A servo swings a hose's mouth under the hand of a fruit picker. The servo's own bearings mustn't carry the hose; your part holds the bearing that does.

It hangs under a shelf on four posts with M3 threads, on a rectangle of 30 x 38 mm about the swing axis. The posts' lower ends are zero, down is positive. The crossed roller bearing is 20 x 36 x 8 mm and must lie from 0.5 to 8.5. A hub turns in it and continues downward, 25 mm across. A flat plate sweeps past at 11 mm, so nothing may stand out below that.

The hose pulls down with up to 20 N, 175 mm from the axis. Ten are needed each year. Expect damp and juice.

The load is a moment of 20 x 0.175 = 3.5 N m, plus a downward pull. The bearing takes both; the block has to hold its outer ring square and stop it from dropping out.

I turn a ring from 6061, 58 mm across and 10 high, which ends 1 mm above the sweeping plate. The seat is 36.03 mm, bored from above to 8.5, and the outer ring is bonded in. Below it a lip 1.5 mm thick carries the pull even if the bond fails. The lip's bore of 31 mm bears on the outer ring only and clears the hub.

Four countersunk M3 screws go up into the posts. Their heads lie flush, because the plate passes so close. When the hose hangs out over a corner, the moment puts about 75 N on one screw.

Two set-ups on the lathe and a drilling jig do the work, and anodising resists the juice.

The model, in CadQuery:

```python
"""Swing block."""

import cadquery as cq

BOND = 0.03  # play round a bearing ring that is set with retaining compound
BEARINGS = {"6005": (25, 47, 12), "6805": (25, 37, 7), "6804": (20, 32, 7), "6803": (17, 26, 5), "6800": (10, 19, 5), "RB2008": (20, 36, 8)}
BRACKET_T = 3
HORN_DROP = 15.5
BLOCK_D, BLOCK_T, BLOCK_POSTS, BLOCK_POST_L = 58, 10, (30, 38), 12  # the swing's own bearing under the shelf
CLEAR = {2.5: 2.9, 3: 3.4, 4: 4.5, 5: 5.5, 6: 6.6, 8: 9, 10: 11}
SUNK = 2.24  # countersunk head over thread diameter


def make_swing_block():
    """Hangs on four posts under the shelf; its crossed roller bearing takes the hose's weight and pull off the servo."""
    _, d, width = BEARINGS["RB2008"]
    seat = HORN_DROP + width - BRACKET_T - BLOCK_POST_L
    return (
        cq.Workplane("XY")
        .circle(BLOCK_D / 2)
        .extrude(BLOCK_T)
        .edges("%CIRCLE")
        .chamfer(0.5)
        .faces("<Z")
        .workplane()
        .cboreHole(d - 5, d + BOND, seat)
        .faces("<Z")
        .edges(cq.selectors.RadiusNthSelector(0))
        .chamfer(0.3)
        .faces(">Z")
        .workplane(origin=(0, 0, BLOCK_T))
        .rarray(*BLOCK_POSTS, 2, 2)
        .cskHole(CLEAR[3], SUNK * 3, 90)
    )


result = make_swing_block()
```
